The service cover on the back of an outdoor robot is a flat 3 mm aluminium plate of about 0.5 kg, and it needs a recess by which a hand can hold it while its screws come out. The plate has a 100 × 70 mm opening with 5 mm corners. Behind it, 2 mm from the plate's inner face, lies a frame with a window 124 mm wide, whose upper edge is 41 mm above the opening's centre; leads run 38 mm behind the plate. In the 2 mm gap a foam seal runs round the window and presses on the plate; above the opening it begins 45 mm from the centre. No rain may get through, and the part must not hinder the cover as it is lifted away. Yearly need: 100.

A closed pocket gives the fingers room and keeps the rain out without a seal of its own. I sinter it from PA12 and paint it, because 100 a year don't pay for a mould.

The pocket is 34 mm deep from the cover's outer face. It reaches 33 mm behind the plate, which leaves 5 mm to the leads. Its walls are 2 mm thick and taper by 3°, with rounded edges at the floor.

An 8 mm flange round the mouth is bonded to the plate's back. Its upper edge lies 43 mm above centre and so overlaps the frame, whose window ends at 41. The flange is therefore only 1.5 mm thick and passes in the 2 mm gap. It ends 2 mm below the foam seal, which so still lies on the flat plate. Its bond area of about 2,850 mm² carries the cover's 5 N easily.

The model, in build123d:

```python
"""Grip cup. The pocket in the rear cover; its flange is bonded to the cover's back, at z = 0."""

from build123d import *

TOWER_WALL = 3
GRIP = (100, 70, 34)
GRIP_WALL = 2
GRIP_FLANGE = (8, 1.5)

with BuildPart() as cup:
    with BuildSketch():
        RectangleRounded(GRIP[0] + 2 * GRIP_FLANGE[0], GRIP[1] + 2 * GRIP_FLANGE[0], 5 + GRIP_FLANGE[0])
    extrude(amount=GRIP_FLANGE[1])
    for wall, mode in ((GRIP_WALL, Mode.ADD), (0, Mode.SUBTRACT)):
        depth = GRIP[2] - TOWER_WALL + wall
        with BuildSketch():
            RectangleRounded(GRIP[0] + 2 * wall, GRIP[1] + 2 * wall, 5 + wall)
        extrude(amount=depth, taper=3, mode=mode)
        fillet(cup.edges().filter_by_position(Axis.Z, depth - 0.01, depth + 0.01), 2 + wall)

result = cup.part
```
